Between a glass vacuum tank and its valve we need a connecting piece, 500 a year. It has to be airtight at 80 kPa below room pressure.

Datum is the outer face of the glass: a flat pad 24 mm wide round a hole of 12.5 mm, chamfered to 13. Through the hole comes a hollow stem, M12 x 1.5, which reaches 9.6 mm beyond the glass and pulls your piece home with about 800 N. The seal on the glass is a bought O-ring, 14 mm bore and 2 mm cord, to be squeezed 15 to 25% however hard the stem is tightened.

At the far end the valve body screws in with a taped R1/4 taper thread, 10 mm long. It wedges with its shoulder 1 mm clear, so that the gauge can be set upright. Solvent vapour passes through.

The squeeze mustn't depend on the spanner, so the face itself lands on the glass and the O-ring lies in a groove in it. The groove is 1.6 mm deep, which squeezes the 2 mm cord by 20%. It runs from 14 to 19 mm across. With M12 inside and an outside diameter of 21, a 1 mm wall stands on each side of it, and the whole face stays on the 24 mm pad.

The length is two threads end to end: 12 mm of M12 for the stem and 11 of Rp1/4 for the valve, 23 in all. The stem ends at 9.6 and the valve's thread, 9 mm in, at 14, so they don't meet.

The sleeve is turned from PP rod and tapped from both ends; the groove is milled. A countersink starts the pipe thread, and a 1 mm chamfer breaks the outer edge.

CAD program (CadQuery, mm):

```python
"""Sleeve."""

import cadquery as cq

M12 = (12, 1.5)
R1_4 = (13.16, 1.337)
EDGE = 0.5
WALL_RING, RING_GROOVE_W, RING_GROOVE_DEPTH = (14, 2), 2.5, 1.6  # O-ring squeezed 20% in a groove 79% full
SLEEVE_D, SLEEVE_L, SLEEVE_EDGE = 21, 23, 1
STEM_TAP = 12  # the rest of the sleeve is tapped Rp1/4


sleeve = (
    cq.Workplane("XY")
    .circle(SLEEVE_D / 2)
    .extrude(SLEEVE_L)
    .faces(">Z")
    .edges()
    .chamfer(SLEEVE_EDGE)
    .faces(">Z")
    .workplane()
    .cboreHole(M12[0], R1_4[0], SLEEVE_L - STEM_TAP)
    .faces(">Z")
    .edges(cq.selectors.RadiusNthSelector(0))
    .chamfer(EDGE)
    .faces("<Z")
    .workplane()
    .circle(WALL_RING[0] / 2 + RING_GROOVE_W)
    .circle(WALL_RING[0] / 2)
    .cutBlind(-RING_GROOVE_DEPTH)
)

result = sleeve
```
